Five push buttons for the front of a motor drive, pressed by fingertip, have to work five small switches on a board. Heights are from the board's surface, with the middle switch as centre.

The switches stand in a row, 7 mm apart, and are 2.1 mm high. In front is a panel 1.8 mm thick, with its back at 6.0 mm and a 4.4 mm hole over each switch. The panel is loose by a little and relies on your part to keep it pressed forward. A flap closes over the buttons and leaves 1.0 mm above the panel's face.

The display begins 5.5 mm above the row's centre line, and a USB socket 6.4 mm below it. There is no room for screws. The drive works at up to 55 C. We make 4000 drives a year, with one set of buttons in each.

One silicone mat replaces five loose buttons with their springs, and it stays elastic at 55 C. It is pressed in a mould that parts at the mat's back.

The mat is 35 x 8.6 mm and 1 mm thick, which fits between display and USB socket. It lies against the panel's back at 6.0 mm. Four legs carry it down to the board, placed midway between switches, and hold the panel forward. Legs of 5.0 mm would not press on it: with 1.0 mm of mat they just fill the 6.0 mm, and a mat moulded slightly short would leave the panel loose. So the legs are 5.3 mm long, which squeezes them by about 6% when fitted. The model shows them free, with their feet 0.3 mm below the board's surface.

The buttons are 4 mm across at the foot, 0.2 mm clear of their holes all round. They stand 0.8 mm out of the panel, which leaves 0.2 mm under the closed flap, so the flap cannot press a key. Under each one a plunger ends 0.15 mm above its switch. At rest nothing is pressed, and a touch bends the thin mat and closes the gap at once. The buttons' top edges are rounded by 0.5 mm for the finger.

The model, in build123d:

```python
"""Keypad."""

from build123d import *

BASE = (Align.CENTER, Align.CENTER, Align.MIN)
TOP = (Align.CENTER, Align.CENTER, Align.MAX)
WALL = 2.2
BEZEL_T = 1.8
DISPLAY_Y = 10
KEY_PITCH, BUTTON_D, BUTTON_OUT, SWITCH_H = 7, 4, 0.8, 2.1
KEYS = [(7.5 + KEY_PITCH * k, 210) for k in range(5)]
KEYPAD_T, KEYPAD_Z = 1, DISPLAY_Y - WALL - BEZEL_T  # the mat lies against the bezel's back
LEG_SQUEEZE = 0.3  # the legs are drawn free, and reach so far below the board's surface

under = KEYPAD_Z - KEYPAD_T
with BuildPart() as keypad:
    with BuildSketch(Plane.XY.offset(under)):
        RectangleRounded(len(KEYS) * KEY_PITCH, 8.6, 1.5)
    extrude(amount=KEYPAD_T, taper=2)
    with Locations((0, 0, KEYPAD_Z)):
        with GridLocations(KEY_PITCH, 1, len(KEYS), 1):
            Cone(BUTTON_D / 2, BUTTON_D / 2 - 0.1, BEZEL_T + BUTTON_OUT, align=BASE)
    fillet(keypad.edges().group_by(Axis.Z)[-1], 0.5)
    with Locations((0, 0, under)):
        with GridLocations(KEY_PITCH, 1, len(KEYS), 1):  # plungers, just clear of the switches
            Cone(1.2, 1.4, under - SWITCH_H - 0.15, align=TOP)
        with GridLocations(3 * KEY_PITCH, 6.2, 2, 2):  # legs, squeezed to hold the bezel forward
            Cone(0.8, 1, under + LEG_SQUEEZE, align=TOP)

result = keypad.part
```
